The fixed core of a small outrunner motor joins its stator and bearings to a quadcopter's arm. Heights count from the arm's top, on the motor's axis. Four M3 screws on a 19 mm circle come up through the arm and reach 3 mm above it. Two bearings, 6 x 12 x 4 mm, have their outermost faces at 1.5 and 22.5 mm; the lower one takes 40 N of upward thrust. The stator has a 14 mm bore and stands from 6.5 to 21.5 mm, its winding reaching down to 4.5 mm, with 0.25 mm of air gap to the rotor and up to 0.67 N m of torque. Its leads leave sideways in a boot 9.5 mm wide, close to the arm. The rotor's skirt turns 4.5 mm above the arm, 34 mm across inside. Dust is normal, and 40,000 are needed yearly.

With only 0.25 mm of air gap, the stator seat and both bearing bores must share one axis within 0.02 mm. That calls for a turned part. I use 7075-T6 bar, because the tube wall is only 1 mm thick at the upper bearing.

The bearings are pressed in from opposite ends against a step bored to 10.5 mm, which puts their centres 17 mm apart. Thrust pushes the lower one up against its step, so the press fit need not hold it.

The stator is bonded on a 13.97 mm seat and rests on a 15.6 mm shoulder at 6.5 mm.

The foot is then milled to four lobes, 4 mm high, which gives the screws their 3 mm of thread and stays 0.5 mm below the winding. The gaps between lobes let the leads out, and the boot lying in one of them sets the stator's angle.

CAD program (build123d, mm):

```python
"""Motor base."""

import math
from build123d import *

MOTOR_PCD = 19
FOOT_H, FOOT_HUB, FOOT_FILLET, LOBE_R = 4, 16.4, 2.2, 3.2
SHOULDER_D, TUBE_D, TUBE_TOP, STEP_BORE = 15.6, 13.97, 22.5, 10.5
BEARING_D = 12
BEARING_W = 4
LOWER_BEARING = 1.5
BEARING_SEAT = BEARING_D - 0.01
STATOR_Z = 6.5
LEAD_IN = 0.3
QUADRANTS = [(-1, 1), (1, 1), (1, -1), (-1, -1)]  # signs of x and y, for the four screw holes


def four(x, y):
    return [(sx * x, sy * y) for sx, sy in QUADRANTS]


def section(points):
    """Half the section of a round piece, from points (radius, z)."""
    with BuildSketch(Plane.XZ) as sketch:
        Polygon(*points, align=None)
    return sketch.sketch


MOTOR_HOLES = four(*[MOTOR_PCD / 2 * math.cos(math.radians(45))] * 2)


def motor_foot():
    """Four lobes on the diagonals, with round gaps between them for the leads."""
    with BuildSketch() as foot:
        with PolarLocations(0, 2, 45, 180):
            SlotCenterToCenter(MOTOR_PCD, 2 * LOBE_R)
        Circle(FOOT_HUB / 2)
        fillet([v for v in foot.vertices() if abs(math.hypot(v.X, v.Y) - FOOT_HUB / 2) < 0.01 and abs(v.X * v.Y) > 1], FOOT_FILLET)
    return foot.sketch


seat, step, tube = BEARING_SEAT / 2, STEP_BORE / 2, TUBE_D / 2
with BuildPart() as base:
    extrude(motor_foot(), FOOT_H)
    revolve(section([(0, FOOT_H), (SHOULDER_D / 2, FOOT_H), (SHOULDER_D / 2, STATOR_Z), (tube, STATOR_Z), (tube, TUBE_TOP - LEAD_IN), (tube - LEAD_IN, TUBE_TOP), (0, TUBE_TOP)]))
    revolve(section([(0, 0), (seat + LEAD_IN, 0), (seat, LEAD_IN), (seat, LOWER_BEARING + BEARING_W), (step, LOWER_BEARING + BEARING_W), (step, TUBE_TOP - BEARING_W),
                     (seat, TUBE_TOP - BEARING_W), (seat, TUBE_TOP - LEAD_IN), (seat + LEAD_IN, TUBE_TOP), (0, TUBE_TOP)]), mode=Mode.SUBTRACT)
    with BuildSketch():
        with Locations(*MOTOR_HOLES):
            Circle(3 / 2)  # M3
    extrude(amount=FOOT_H, mode=Mode.SUBTRACT)

result = base.part
```
